- Lever of a hand pump: holds the removable handle and drives the plunger. Positions are from the plunger's pin, at the bottom of the stroke.
- Plunger: eye 14 mm round and 9.2 mm thick; thrust 4.5 kN.
- Links: a pack 9.3 mm thick with ends of 6.5 mm radius and a 17 mm disc between them, on a pin 20 mm behind; pull 4.4 kN.
- Both pins are 6 mm, with a shoulder 11.6 mm from the head and a 5 mm tail to be riveted over.
- Handle: 18 mm tube, pushed in from the front up to a stop. The hand presses with 315 N, 295 mm from the tube's inner end.
- Barrel: flat top 16 mm across, 11 mm below the plunger's pin. The lever comes to rest on it with the handle 8° below level.
- The jack's body is 16 mm to one side of the plunger's axis.
- Outdoors; 20,000 a year.

A tube above two cheeks can be stamped and wrapped from one strip, so I use 2 mm S355 with a welded seam, painted.

The cheeks stand 9.6 mm apart, which gives play to the eye and the links. Each pin's shoulder rests on one cheek, which has a 5.1 mm hole; the other has 6.2 mm. At the 5 mm tail the bearing stress is about 225 MPa (2,240 / (5 x 2)).

The tube part is 20 mm inside. Its axis is 20.5 mm above the pin, so the handle clears the eye. A 4 mm cross hole takes a stop pin that leaves the handle 51.5 mm deep. The handle then pries on the mouth with 1.8 kN (315 x 295 / 51.5). Two lips, 12 mm long, close the mouth from below and are welded together to bear this.

The cheeks' lower edge slopes by 8°, so it lands flat on the barrel.

CAD program (CadQuery, mm):

```python
"""Socket. One strip, wrapped to a tube with two cheeks; the plunger's pin is the x axis. Two lips close the mouth, butt welded along their length."""

from math import asin, cos, pi, sin
import cadquery as cq

HANDLE_DROOP = 8
SOCKET_T, SOCKET_ID, SOCKET_RISE, SOCKET_FRONT, SOCKET_NECK_R = 2, 20, 20.5, -21.5, 3
CHEEK_GAP, CHEEK_FRONT, CHEEK_DROP, CHEEK_R, SEAM, SEAM_FLAT = 9.6, -14, 12, 6, 0.4, 2.2
LIP_L, RELIEF, NOTCH_Z = 12, 2, 3  # the lips that bear the handle are cut from the cheeks and leave a notch there
STOP_DROP = 11  # from the plunger's pin to the slanted edge that lands flat on the barrel
SOCKET_BACK = 38
LEVER_ARM = 20
STOP_PIN_Y = 32
STOP_PIN_D = 4
PIN_HOLE = 6.2
TAIL_HOLE = 5.1
NECK_ANGLE = asin((CHEEK_GAP / 2 + SOCKET_T + SOCKET_NECK_R) / (SOCKET_ID / 2 + SOCKET_T + SOCKET_NECK_R))
SEAM_ANGLE = asin((SEAM / 2 + SEAM_FLAT) / (SOCKET_ID / 2))
CHEEK_TOP = SOCKET_RISE - (SOCKET_ID / 2 + SOCKET_T + SOCKET_NECK_R) * cos(NECK_ANGLE)
NECK_FRONT = SOCKET_FRONT + LIP_L + RELIEF
PIN_GRIP = CHEEK_GAP + 2 * SOCKET_T


def ring(angle, offset, flat=0):
    radius = SOCKET_ID / 2 + offset
    return (radius * sin(angle) - flat * cos(angle), SOCKET_RISE - radius * cos(angle) - flat * sin(angle))


# one cheek with its neck
cheek = (
    cq.Workplane("XZ", origin=(0, CHEEK_FRONT, 0))
    .moveTo(CHEEK_GAP / 2, -CHEEK_DROP)
    .lineTo(CHEEK_GAP / 2, CHEEK_TOP)
    .radiusArc(ring(NECK_ANGLE, 0), SOCKET_NECK_R + SOCKET_T)
    .lineTo(*ring(NECK_ANGLE, SOCKET_T))
    .radiusArc((CHEEK_GAP / 2 + SOCKET_T, CHEEK_TOP), -SOCKET_NECK_R)
    .lineTo(CHEEK_GAP / 2 + SOCKET_T, -CHEEK_DROP)
    .close()
    .extrude(-(SOCKET_BACK - CHEEK_FRONT))
)
below_stop = (
    cq.Workplane("XY", origin=(0, 0, -STOP_DROP))
    .rect(100, 100)
    .extrude(-50)
    .rotate((0, 0, 0), (1, 0, 0), -HANDLE_DROOP)
)
cheek = cheek.cut(below_stop).edges("|X").edges("<Y or >Y").fillet(CHEEK_R)
notch = (
    cq.Workplane("YZ")
    .center(NECK_FRONT - LIP_L / 2, NOTCH_Z + SOCKET_RISE / 2)
    .rect(LIP_L, SOCKET_RISE)
    .extrude(SOCKET_ID)
)
cheek = cheek.cut(notch)

# half of the tube, and the lip at its mouth
tube = (
    cq.Workplane("XZ", origin=(0, SOCKET_FRONT, 0))
    .moveTo(*ring(NECK_ANGLE, 0))
    .threePointArc(ring(pi / 2, 0), ring(pi, 0))
    .lineTo(*ring(pi, SOCKET_T))
    .threePointArc(ring(pi / 2, SOCKET_T), ring(NECK_ANGLE, SOCKET_T))
    .close()
    .extrude(-(SOCKET_BACK - SOCKET_FRONT))
)
lip = (
    cq.Workplane("XZ", origin=(0, SOCKET_FRONT, 0))
    .moveTo(*ring(SEAM_ANGLE, 0))
    .threePointArc(ring(pi / 2, 0), ring(pi, 0))
    .lineTo(*ring(pi, SOCKET_T))
    .threePointArc(ring(pi / 2, SOCKET_T), ring(SEAM_ANGLE, SOCKET_T))
    .lineTo(*ring(SEAM_ANGLE, SOCKET_T, SEAM_FLAT))
    .lineTo(*ring(SEAM_ANGLE, 0, SEAM_FLAT))
    .close()
    .extrude(-LIP_L)
)
socket = cheek.union(tube).union(lip).mirror("YZ", union=True)

# the pins' holes are wide in one cheek and narrow in the other
pins = cq.Workplane("YZ").pushPoints([(0, 0), (LEVER_ARM, 0)])
tail_holes = pins.circle(TAIL_HOLE / 2).extrude(PIN_GRIP)
pin_holes = (
    cq.Workplane("YZ")
    .pushPoints([(0, 0), (LEVER_ARM, 0)])
    .circle(PIN_HOLE / 2)
    .extrude(-PIN_GRIP)
)
stop_pin_hole = (
    cq.Workplane("YZ")
    .center(STOP_PIN_Y, SOCKET_RISE)
    .circle(STOP_PIN_D / 2)
    .extrude(SOCKET_ID, both=True)
)

result = socket.cut(tail_holes).cut(pin_holes).cut(stop_pin_hole)
```
